A 0.3 kg camera gimbal stands on four rubber balls to keep a quadcopter's vibration out of the picture, and this piece joins its top motor to them. Around the motor's axis, the balls are 12 mm wide and sit at 35 mm radius on the x and y axes, with 6.5 mm necks grooved for 1.5 mm sheet; the motor, 24 mm across, hangs below by four M2 threads on a 16 mm circle, 45° from the balls, and its loom rises through the middle in a rubber bush 7 mm wide. Four fixed 4.2 mm posts pass at (±25, ±25), down to the ring that carries the balls, 56 mm inside and 84 mm outside; a hard landing makes 10 N of the gimbal, torn rubber must not drop it, and 100 are needed a year.

The balls' grooves ask for 1.5 mm sheet, so the piece is a flat laser cutting in 7075-T6.

A full disc out to the balls would foul the four posts. A cross doesn't: its arms run to the balls, and the posts pass between them with 16 mm to spare. The arms are 13 mm wide, 1 mm more than a ball. In a hard landing each takes 2.5 N, 23 mm from the motor's edge: 58 N mm / 4.9 mm³ = 12 MPa.

The arms end at 41.5 mm radius, above a ring that starts at 28 mm. If the rubber tears, the cross comes to rest on the ring. A 24 mm disc in the middle backs the motor's whole face, with four 2.4 mm screw holes and a 7 mm hole for the bush.

The part in OpenSCAD (millimetres):

```openscad
// Damper plate.

$fn = 96;

plate_t = 1.5;
m2_clear = 2.4;
gimbal_damper_r = 35;
gimbal_damper = [12, 10, 6.5];
gm_d = 24;
gm_pcd = 16;
loom_hole = 7;
eps = 0.01;

module ring_of(radius, count, start = 0) {
    for (k = [0 : count - 1])
        rotate(start + 360 * k / count)
            translate([radius, 0])
                children();
}

module slot(length, width) {
    hull()
        for (x = [-length / 2, length / 2])
            translate([x, 0])
                circle(d = width);
}

module plate() {
    linear_extrude(plate_t)
        difference() {
            union() {
                for (a = [0, 90])
                    rotate(a)
                        slot(2 * gimbal_damper_r, gimbal_damper[0] + 1);
                circle(d = gm_d);
            }
            circle(d = loom_hole);
            ring_of(gm_pcd / 2, 4, 45)
                circle(d = m2_clear);
            ring_of(gimbal_damper_r, 4)
                circle(d = gimbal_damper[2]);
        }
}

plate();
```
